- Bears the foot of a vertical lead screw that lifts a 7.3 kN frame; the drive can press down with 20 kN at its peak.
- Datum: the screw's axis, at the top of the deck.
- Two deck tubes lie flush with the deck's top: one from 150 to 70 ahead of the axis, the other from 115 to 165 behind it.
- On top stands a bearing housing with a foot 120 across. Below hangs a gearmotor with a flange 124 across. Four M8 screws on a 100 circle, at 45°, pass through the housing's foot into the gearmotor.
- A 25 mm shaft runs through.
- The screw's nut sits in a separate welded frame and may lie 2 mm off its place in any direction.
- Damp greenhouse air. Four a year.

This is a short bridge between two tubes 185 apart, loaded 70 from one of them. At 20 kN the moment is 20,000 × 70 × 115 / 185 = 870 N m. Across the shaft's hole, 136 mm of the 180 mm width is left; at 15 thick that gives 171 MPa. S355 has twice that, and the housing's broad foot spreads the load further.

I laser-cut the plate 282 x 180 with 10 mm corners. It lies 60 on the front tube and 37 on the rear one, so it can be welded to both.

The nut's position is known only once both frames are built. The four holes are therefore drilled 13 instead of 9, which lets housing, screw and gearmotor shift together by 2 mm each way before the screws are tightened. The 44 mm centre hole leaves the shaft over 9 mm all round when centred, and still 7 mm when shifted by 2.

The model, in CadQuery:

```python
"""Jack plate. About the lead screw"""

import cadquery as cq

CLEAR = {3: 3.4, 4: 4.5, 5: 5.5, 6: 6.6, 8: 9, 10: 11, 12: 13.5, 16: 17.5, 20: 21}  # clearance holes
AXLE_XS = (1500, 2200)
MOUNT_XS = (1075, AXLE_XS[1], 2900)
POST_X = 825
JACK_X = 935
JACK_T = 15
JACK_PCD = 100
JACK_FLOAT = 2

JACK_PLATE = (POST_X - 20, MOUNT_XS[0] + 12)

result = (
    cq.Workplane("XY")
    .center(sum(JACK_PLATE) / 2 - JACK_X, 0)
    .rect(JACK_PLATE[1] - JACK_PLATE[0], 180)
    .extrude(JACK_T)
    .edges("|Z")
    .fillet(10)
)
result = result.cut(cq.Workplane("XY").circle(44 / 2).extrude(JACK_T))
result = result.cut(
    cq.Workplane("XY")
    .polarArray(JACK_PCD / 2, 45, 360, 4)
    .circle((CLEAR[8] + 2 * JACK_FLOAT) / 2)
    .extrude(JACK_T)
)
```
